A sheet-metal box covers the motor and wiring of a rotary table. Its front, top, floor and one end are a single folded piece of 2 mm steel; this part closes the rear.

Positions are from the lower corner at the box's closed end: along, then up.

- The box's edges outline a rectangle 279 mm long and 272 mm high. The other end is joined to a 6 mm steel flange.
- A cable hood is fixed on the outside, from 3 to 113 mm along and 164 to 252 mm up. The nuts of its fittings, 85 mm wide overall and 28 mm high, centred about 60 mm along and 224 mm up, must be reached from inside.
- A vent valve with an M12 thread: at 40, 28.
- An M4 earth stud, pressed in: at 40, 180.
- Coolant must stay out.
- 300 a year.

Closing the box with a separate flat sheet leaves it open while the folded piece's corners are welded. The sheet is DC01, 2 mm thick like the rest, so the seams with the folded piece join equal thicknesses; only the flange, at 6 mm, is thicker. It is cut flat, with no bends.

Its outline is the full 279 x 272 mm, so it lies on the ends of the folded sides and is welded to them from outside, and to the flange from inside. A tight seam keeps coolant out without a gasket.

The opening to the hood is 102 x 44 mm with 4 mm corner radii, centred 58 mm along and 224 mm up. That passes the nuts and a spanner, and stays inside the hood's outline, so the hood's weld has metal all round.

The vent valve gets a 12.5 mm hole and the earth stud a 4 mm one. The stud's hole lies under the hood, so its outer end is sheltered. The sheet is painted after welding, with the land under the earth terminal left bare.

CAD program (CadQuery, mm):

```python
"""Cover back. x runs along and y up; the brief's corner is at x = -460, y = 12."""

import cadquery as cq

CASE_X = -173
SHEET = 2
FRAME_T = 6
GASKET = 2
FRAME_X = CASE_X - GASKET - FRAME_T
COVER_X, COVER_Z = -460, (12, 284)
HOOD_X = -402
HOOD_W = 110
HOOD_Z = (208, 264)
SOCKET_Z = 236
VENT, VENT_M, STUD, STUD_M = (-420, 40), 12, (-420, 192), 4  # place and thread of the vent valve, then of the earth stud

window = (
    cq.Workplane("XY")
    .moveTo(HOOD_X, SOCKET_Z)
    .rect(HOOD_W - 8, HOOD_Z[1] - HOOD_Z[0] - 12)
    .extrude(SHEET)
    .edges("|Z")
    .fillet(4)
)

back = (
    cq.Workplane("XY")
    .moveTo(COVER_X, COVER_Z[0])
    .rect(FRAME_X - COVER_X, COVER_Z[1] - COVER_Z[0], centered=False)
    .moveTo(*VENT)
    .circle((VENT_M + 0.5) / 2)
    .moveTo(*STUD)
    .circle(STUD_M / 2)
    .extrude(SHEET)
    .cut(window)
)

result = back
```
